Nine slippers slide on the tilted plate of an axial piston pump at 2,200 rpm, and this part keeps them from lifting when their pistons are pulled back, which takes up to an estimated 600 N. Their balls run on a circle of 40.5 mm radius about the shaft while the plate tilts from 0 to 17.5 degrees; each slipper has a 20 mm neck and a 26.5 mm sole, 4 mm thick, on a running face 12 mm from the ball centres, and that face has a 50 mm opening. A ball of 26 mm radius, centred on the shaft in the plane of the slipper balls, presses this part toward the face with 750 N; it must stay within 60 mm of the axis, runs in oil, and is made 1,000 times a year.

The slippers don't stay on a true circle. Seen on the plate at 17.5 degrees, their path is an ellipse from 40.5 to 40.5 / cos 17.5 = 42.5 mm. I put the nine holes on the mean, 41.5 mm, so each slipper wanders by about 1 mm. Holes of 22.5 mm leave 1.25 mm round the 20 mm necks and still overlap the soles by 2 mm, or 0.75 mm at worst, when a neck bears on the side of its hole to carry the plate round.

The plate is 3.5 mm thick and 112 mm in diameter. That leaves 5.9 mm between holes and 3.25 mm outside them.

A hub of 54 mm diameter makes the spherical seat 7 mm long. The hub is wider than the opening in the running face, so it stops 0.5 mm short of that face. The seat's radius is 26.03 mm, to slide on the ball.

Seat and pressing face both rub, so the part is turned and drilled from 16MnCr5, carburised, and ground on those two surfaces.

The model, in CadQuery:

```python
"""Retainer."""

import cadquery as cq

PLAY = 0.03
PISTONS = 9
SOLE = 12
SOLE_T = 4
GUIDE_R = 26
RETAINER_D, RETAINER_T, RETAINER_HOLE, RETAINER_R, RETAINER_HUB = 112, 3.5, 22.5, 41.5, (54, 11.5)

RETAINER_Z = SOLE - SOLE_T - RETAINER_T

base = cq.Workplane("XY", origin=(0, 0, RETAINER_Z))

# plate with the slipper holes
plate = (
    base.circle(RETAINER_D / 2)
    .polarArray(RETAINER_R, 0, 360, PISTONS)
    .circle(RETAINER_HOLE / 2)
    .extrude(RETAINER_T)
)

hub = cq.Workplane("XY", origin=(0, 0, RETAINER_Z)).circle(RETAINER_HUB[0] / 2).extrude(RETAINER_HUB[1] - RETAINER_Z)

# spherical seat for the guide
result = plate.union(hub).cut(cq.Workplane("XY").sphere(GUIDE_R + PLAY))
```
